A blue dummy carton shows visitors what a packing robot will handle. This is the wall by which the robot holds it.

- The carton measures 224 × 320 mm over this wall. Four side walls are glued to its inner face, flush with its edges.
- A round spacer, 104 mm across, supports the outer face at its middle.
- Four M6 screws with 22 mm washers clamp the wall to the spacer, at ±29 mm both ways from the middle.
- The whole carton should stay under 2 kg, with its centre about 95 mm out from here.
- It is moved briskly, indoors, and seen close up.
- The colour must not wear off.
- 100 a year.

The colour should go right through and the edges will be seen, so the wall is blue acrylic sheet. Laser cutting leaves a clear edge and needs no tooling at 100 a year.

It is a plain 224 × 320 mm rectangle with square corners, so the side walls can sit flush. At 4 mm it weighs 224 × 320 × 4 × 1.19 × 10⁻⁶ = 0.34 kg, which leaves most of the 2 kg for the other walls. The spacer and the washers grip it from both sides round each screw, where the load enters.

The four holes are 6.6 mm, so the M6 screws don't touch their edges and start cracks. Laser cutting leaves stress along the edges, and glue would craze them, so the sheet is annealed before gluing.

The part in CadQuery (millimetres):

```python
"""Box back."""

import cadquery as cq

CLEAR = {3: 3.4, 4: 4.5, 5: 5.5, 6: 6.6, 8: 9, 10: 11, 12: 13.5, 16: 18, 20: 22}

POST_CIRCLE = 82
BOX = (224, 320, 190)
BOX_T = 4

result = (
    cq.Workplane("XY")
    .rect(*BOX[:2])
    .extrude(BOX_T)
    .faces(">Z")
    .workplane()
    .polarArray(POST_CIRCLE / 2, 45, 360, 4)
    .hole(CLEAR[6])
)
```
